Welding current of 350 A has to leave a turntable through the middle of its drive. This piece hangs from the table and turns with it. Measured down from the floor of a 38 mm seat, 3 mm deep, in the table's underside, where 15 mm of steel lies above and can be reached from the top, it passes a steel tube of 47 mm bore between 53 and 213 mm without touching it. Two copper-graphite brushes, 25 mm wide and 32 high, then press on it from one side with about 25 N each, centred at 269 and 307 mm; they are bedded to its surface. The table tilts 90 degrees each way. 150 machines a year need one each.

Low resistance, a smooth track and a safe gap in the tube decide this piece. I use 40 mm drawn brass bar, which leaves 3.5 mm all round in the 47 mm tube and needs turning only at its ends.

The current sees about 288 mm of brass: 0.066 µΩ m × 0.288 / 0.00126 m² is 15 µΩ, so 350 A makes under 2 W. The brushes' 50 N bend it by some 0.03 mm at their middle, far less than the gap.

The lower 88 mm are turned to 38 mm, for a true track. With a length of 328 mm, it reaches 5 mm below the lower brush and 13 above the upper one.

At the top a short spigot enters the table's seat. Three M8 threads on a 23 mm circle take screws from above, which draw the faces together for the current.

CAD program (build123d, mm):

```python
"""Collector."""

import math
from collections import namedtuple
from build123d import *

PITCH = {3: 0.5, 4: 0.7, 5: 0.8, 6: 1, 8: 1.25, 10: 1.5, 12: 1.75}
CORE = {3: 2.5, 4: 3.3, 5: 4.2, 6: 5, 8: 6.8, 10: 8.5, 12: 10.2}
CHIP_ROOM = 2.5  # pitches of core hole under a blind thread
PLAY = 0.04
LEAD = 1  # lead-in chamfer
Bolts = namedtuple("Bolts", "m length spots")


def polar(diameter, count, start=0, centre=(0, 0)):
    turns = [math.radians(start + 360 * k / count) for k in range(count)]
    return [(centre[0] + diameter / 2 * math.cos(a), centre[1] + diameter / 2 * math.sin(a)) for a in turns]


def thread_depth(bolts, grip):
    """A blind thread runs two pitches past the screw's tip."""
    return math.ceil(bolts.length - grip + 2 * PITCH[bolts.m])


TABLE_TOP = 765
TABLE_T = 28
GUARD_T = 3
TABLE_RECESS = 1
TABLE_PILOT_L = 4
COLLECTOR_D, COLLECTOR_L, TRACK_D, TRACK_L, COLLECTOR_SEAT, COLLECTOR_SINK = 40, 328, 38, 88, 3, 14
COLLECTOR_BOLTS = Bolts(8, 20, polar(23, 3, 90))
TABLE_FACE = TABLE_TOP - GUARD_T
TABLE_Z = TABLE_FACE - TABLE_T
COLLECTOR_Z = TABLE_Z + TABLE_RECESS + TABLE_PILOT_L + COLLECTOR_SEAT


def chamfered(corners):
    """The points (radius, z) of a half section given as corners (diameter, z) or (diameter, z, chamfer)."""
    plain, points = [Vector(c[0] / 2, c[1]) for c in corners], []
    for k, corner in enumerate(corners):
        here, neighbours = plain[k], (plain[k - 1], plain[(k + 1) % len(plain)])
        points += [here + (n - here).normalized() * corner[2] for n in neighbours] if len(corner) > 2 else [here]
    return [(p.X, p.Y) for p in points]


def half_section(corners):
    with BuildSketch(Plane.XZ) as sketch:
        with BuildLine():
            Polyline(*chamfered(corners), close=True)
        make_face()
    return sketch.sketch


def face_at(z, way=1):
    return Plane(origin=(0, 0, z), x_dir=(1, 0, 0), z_dir=(0, 0, way))


def holes(spots, diameter, z=0, depth=None, way=1):
    """Holes from the face at z, which looks up (way 1) or down (-1); through if they have no depth."""
    with Locations(*[Pos(x, y) * face_at(z, way).location for x, y in spots]):
        Hole(diameter / 2, depth)


def core_depth(m, depth):
    return depth + math.ceil(CHIP_ROOM * PITCH[m])


def tapped(spots, m, z, depth, way=1):
    holes(spots, m, z, depth, way)
    holes(spots, CORE[m], z, core_depth(m, depth), way)


COLLECTOR = [(0, -COLLECTOR_L), (TRACK_D, -COLLECTOR_L, LEAD), (TRACK_D, TRACK_L - COLLECTOR_L), (COLLECTOR_D, TRACK_L - COLLECTOR_L), (COLLECTOR_D, -COLLECTOR_SEAT - 1),
             (TRACK_D - PLAY, -COLLECTOR_SEAT - 1), (TRACK_D - PLAY, 0, LEAD), (0, 0)]
COLLECTOR_GRIP = TABLE_FACE - COLLECTOR_SINK - COLLECTOR_Z
COLLECTOR_THREAD = thread_depth(COLLECTOR_BOLTS, COLLECTOR_GRIP)

with BuildPart() as shaft:
    revolve(half_section(COLLECTOR), Axis.Z)
    tapped(COLLECTOR_BOLTS.spots, COLLECTOR_BOLTS.m, 0, COLLECTOR_THREAD)

result = shaft.part
```
